Needed: 300 a year of the end plate that closes a motor, holds its rear shaft bearing and carries a brake. Datum: the motor housing's rear face, z = 0, rearward positive.

- Housing: 118 mm bore, 3 mm deep; six M3 threads on a 125 mm circle from 0°; 3 mm dowel at 45°, passing through to z = 13.5.
- Bearing 65 × 7 mm, z = -1.5 to 5.5, pushed rearward with up to 920 N; seat true to the housing within 0.014 mm.
- Winding, 88 to 111 mm across, ends at z = 2.5. Rotor, 74 to 85 mm, ends at z = -2.
- Brake: 100 mm flange, 3 mm thick, front face at z = 8.5; four M3 × 8 screws on 92 mm from 45°; holds 6 N m.
- Leads with plugs, up to 20 × 8 mm, pass at 180° and 270°, radius 53 mm.
- Rear shell: 133 mm bore, seated at z = 9.5; eight M2.5 screws on 125 mm from 22.5°, reaching z = 5.

The bearing seat must follow the housing's axis, so spigot, shell pilot and bearing seat are turned in one chucking. 6061-T6 is enough: 920 N is spread over six M3 screws, about 150 N each.

The bearing presses into a 65 mm seat against a 3 mm lip, whose 59 mm bore touches only the outer ring. The seat's wall stands forward as a 73 mm boss, inside the winding and 0.5 mm short of the rotor.

An annular pocket round the boss goes to z = 3.5 and clears the winding by 1 mm at its end and by 0.75 mm round it. That leaves 5 mm of metal behind it, exactly what the brake's screws use. A recess 1 mm deep centres the brake's flange.

Two slots of 23 × 9 mm let the leads through with their plugs on. The rim is solid for 9.5 mm, so the M3 heads sink below the face on which the shell seats.

The model, in build123d:

```python
"""Brake seat."""

from math import cos, radians, sin
from build123d import *

EDGE = 0.5  # chamfers and lead-ins
BREAK = 0.3  # seams and hole mouths
ROOT = 0.4  # radius in turned corners
FINE_ROOT = 0.2  # radius at the bearing's shoulder, no more than the ring's own
WIDE_FIT = 0.06  # play of a pilot of 100 and over, H7/f6
SHELL_FIT = 0.1  # play of the thin shells' pilots, H8/f7
GRIP = 0.01  # interference of the shaft bearings' journals, j6, and of the rear one's seat, M6
CLEAR = {1.6: 1.8, 2: 2.2, 2.5: 2.9, 3: 3.4, 4: 4.5, 5: 5.5, 6: 6.6}
SHAFT_BEARING = JOURNAL_D, SEAT_D, BEARING_W = 50, 65, 7  # 6810
LIP_D = 59
WINDING_ROOM_D = 112.5
SPIGOT_D, SPIGOT_L = 118, 2.5  # H6/k6, drawn home by the brake seat's screws
INNER_PCD = 125
SEAT_SCREWS = 6
SEAT_SINK_D = 6
SEAT_SINK = 3.5
DOWEL_HOLE_D = 3.1
DOWEL_ANGLE = 45
SHELL_BORE = 133
SEAT_T, SEAT_FLOOR, SEAT_BOSS_D, SEAT_BOSS_L, SEAT_RECESS = 9.5, 3.5, 73, 1.5, 1
LEAD_SLOT_R = 50.5
LEAD_SLOT_L = 23
LEAD_SLOT_W = 9
LEAD_SLOT_CORNER = 2.5
BRAKE_FLANGE_D = 100
BRAKE_PCD = 92
BRAKE_SCREWS = 4
SHELL_SCREWS = 8
SHELL_SCREW_START = 22.5
BRAKE_WAY, ENCODER_WAY, SENSOR_WAY, PHASE_WAY = LEAD_WAYS = 0, 90, 180, 270
SEAT_LIP = BEARING_W - SEAT_BOSS_L
SEAT_OUTSIDE = [(SPIGOT_D, -SPIGOT_L, EDGE), (SPIGOT_D, 0, -ROOT), (SHELL_BORE - SHELL_FIT, 0, BREAK), (SHELL_BORE - SHELL_FIT, SEAT_T, EDGE)]
SEAT_INSIDE = [
    (WINDING_ROOM_D, -SPIGOT_L, BREAK), (WINDING_ROOM_D, -SEAT_BOSS_L, -ROOT), (SEAT_D - GRIP, -SEAT_BOSS_L, EDGE),
    (SEAT_D - GRIP, SEAT_LIP, -FINE_ROOT), (LIP_D, SEAT_LIP, BREAK), (LIP_D, SEAT_T - SEAT_RECESS, BREAK),
    (BRAKE_FLANGE_D + WIDE_FIT, SEAT_T - SEAT_RECESS, -ROOT), (BRAKE_FLANGE_D + WIDE_FIT, SEAT_T, BREAK)]
BACK = 1


def polar(radius, angle):
    return radius * cos(radians(angle)), radius * sin(radians(angle))


def bolt_circle(pcd, count, start=0):
    return [polar(pcd / 2, start + 360 * k / count) for k in range(count)]


def tangent(radius, angle, twist=0):
    """A place on a circle, with x along the tangent and -y outward."""
    return Location(polar(radius, angle), angle + 90 + twist)


def half_section(outside, inside=()):
    """The sketch that a round piece is revolved from."""
    corners = [*outside, *reversed(inside)]
    with BuildSketch(Plane.XZ) as section:
        with BuildLine():
            Polyline([(d / 2, z) for d, z, _ in corners], close=True)
        make_face()
        for d, z, edge in corners:
            corner = section.vertices().sort_by_distance((d / 2, z))[0]
            if edge > 0:
                chamfer(corner, edge)
            elif edge < 0:
                fillet(corner, -edge)
    return section.sketch


def ring_section(bore, outside, front, back, edge=0):
    return half_section([(outside, front, edge), (outside, back, edge)], [(bore, front, edge), (bore, back, edge)])


def on_face(z, side, points):
    """Places on the face at z that looks to the front (side -1) or to the back (side 1)."""
    return [Location((x, y, z), (0, 90 - 90 * side, 0)) for x, y in points]


def lead_slots(ways):
    """Openings that the leads pass through with their plugs on."""
    with BuildSketch() as slots:
        with Locations([tangent(LEAD_SLOT_R, way) for way in ways]):
            RectangleRounded(LEAD_SLOT_L, LEAD_SLOT_W, LEAD_SLOT_CORNER)
    return slots.sketch


SEAT_POINTS = bolt_circle(INNER_PCD, SEAT_SCREWS)
DOWEL_POINTS = bolt_circle(INNER_PCD, 1, DOWEL_ANGLE)
BRAKE_POINTS = bolt_circle(BRAKE_PCD, BRAKE_SCREWS, 180 / BRAKE_SCREWS)
SHELL_POINTS = bolt_circle(INNER_PCD, SHELL_SCREWS, SHELL_SCREW_START)
SEAT_WAYS = SENSOR_WAY, PHASE_WAY

with BuildPart() as seat:
    revolve(half_section(SEAT_OUTSIDE, SEAT_INSIDE), Axis.Z)
    revolve(ring_section(SEAT_BOSS_D, WINDING_ROOM_D, -SPIGOT_L, SEAT_FLOOR), Axis.Z, mode=Mode.SUBTRACT)
    extrude(lead_slots(SEAT_WAYS), SEAT_T, dir=(0, 0, 1), mode=Mode.SUBTRACT)
    with Locations(on_face(SEAT_T, BACK, SEAT_POINTS)):
        CounterBoreHole(CLEAR[3] / 2, SEAT_SINK_D / 2, SEAT_SINK, SEAT_T)
    for points, d in ((SHELL_POINTS, 2.5), (BRAKE_POINTS, 3), (DOWEL_POINTS, DOWEL_HOLE_D)):
        with Locations(on_face(SEAT_T, BACK, points)):
            Hole(d / 2, SEAT_T)

result = seat.part
```
